- Carries opening oil along a grab's cylinder, from a valve block to the port at the rod end. Both are welded to the barrel, which is 155 mm in diameter.
- Datum: the cylinder's axis, and the valve block's end face.
- First socket: in that face, 101.6 mm up and 24 mm to the front.
- Second socket: in a face 115 mm further along and looking back at the first, 58.5 mm up and 83.5 mm to the front.
- Both sockets are 20.4 mm wide and 4 mm deep, with a 15 mm oil way behind.
- 100 l/min at 350 bar; 493 bar if the return is blocked by mistake.
- Shaking and knocks; it must not leak or work loose. 150 a year.

Over 115 mm of length the pipe has to move 73.5 mm sideways. Two equal bends of 60 degrees do it, and keep both ends parallel to the axis so that they enter their sockets squarely. A 40 mm bend radius, twice the outside diameter, leaves 17 mm straight at each end and 39 mm between the bends.

I take seamless steel tube, 20 x 15 mm. The bore matches the oil ways, so there is no step in the flow. With 2.5 mm of wall the hoop stress at 493 bar is highest at the bore, 49.3 x (20² + 15²) / (20² - 15²) = 176 MPa, about half the yield strength of S355.

Halfway across, the slanting run comes closest to the barrel and still clears it by about 9 mm. A hose could not bend this tightly, and screwed unions could shake loose, so the ends are plain, for welding into the sockets. With 4 mm in each socket the pipe is 123 mm long, and can't go in between faces 115 mm apart once both stand on the barrel. So valve block, pipe and port are welded together first, and then set on the barrel as one.

CAD program (CadQuery, mm):

```python
"""Rod pipe. The origin is the middle of its first end, at the bottom of the first socket, 4 mm inside the valve block's face; z runs along the cylinder and x towards the second socket."""

import math
import cadquery as cq


def polar(centre, radius, angle):
    return centre[0] + radius * math.cos(math.radians(angle)), centre[1] + radius * math.sin(math.radians(angle))


GLAND_Z = 340
GLAND_NOSE = 18
PORT_FLAT = 75
BASE_TILT = -5
ROD_TILT = 55
PORT_AXIS = 27
PORT_SET = 20
ROD_PORT_Z = GLAND_Z + GLAND_NOSE / 2
VALVE_TO = 214
PIPE_D, PIPE_BORE, PIPE_BEND, PIPE_ANGLE, SOCKET = 20, 15, 40, 60, 4
CAVITY = polar((0, 0), PORT_FLAT + PORT_AXIS, BASE_TILT)  # the valve's place in its block; only its height is used here
GALLERY = (CAVITY[0], 24)  # the first socket, up and to the front from the cylinder's axis
ROD_PIPE_Z = VALVE_TO - SOCKET
ROD_SOCKET = polar((0, 0), PORT_FLAT + PORT_AXIS, ROD_TILT)
ROD_PIPE_L = ROD_PORT_Z - PORT_SET + SOCKET - ROD_PIPE_Z
ROD_PIPE_SET = math.dist(GALLERY, ROD_SOCKET)
ROD_PIPE_END = (ROD_PIPE_L - ROD_PIPE_SET / math.tan(math.radians(PIPE_ANGLE))) / 2  # from each end to the corner of its bend
BEND_SET = PIPE_BEND * math.tan(math.radians(PIPE_ANGLE / 2))  # from the corner of a bend to each end of its arc

path = (
    cq.Workplane("XZ")
    .moveTo(0, 0)
    .lineTo(0, ROD_PIPE_END - BEND_SET)
    .tangentArcPoint(polar((0, ROD_PIPE_END), BEND_SET, 90 - PIPE_ANGLE), relative=False)
    .lineTo(*polar((ROD_PIPE_SET, ROD_PIPE_L - ROD_PIPE_END), BEND_SET, 270 - PIPE_ANGLE))
    .tangentArcPoint((ROD_PIPE_SET, ROD_PIPE_L - ROD_PIPE_END + BEND_SET), relative=False)
    .lineTo(ROD_PIPE_SET, ROD_PIPE_L)
)

result = cq.Workplane("XY").circle(PIPE_D / 2).circle(PIPE_BORE / 2).sweep(path)
```
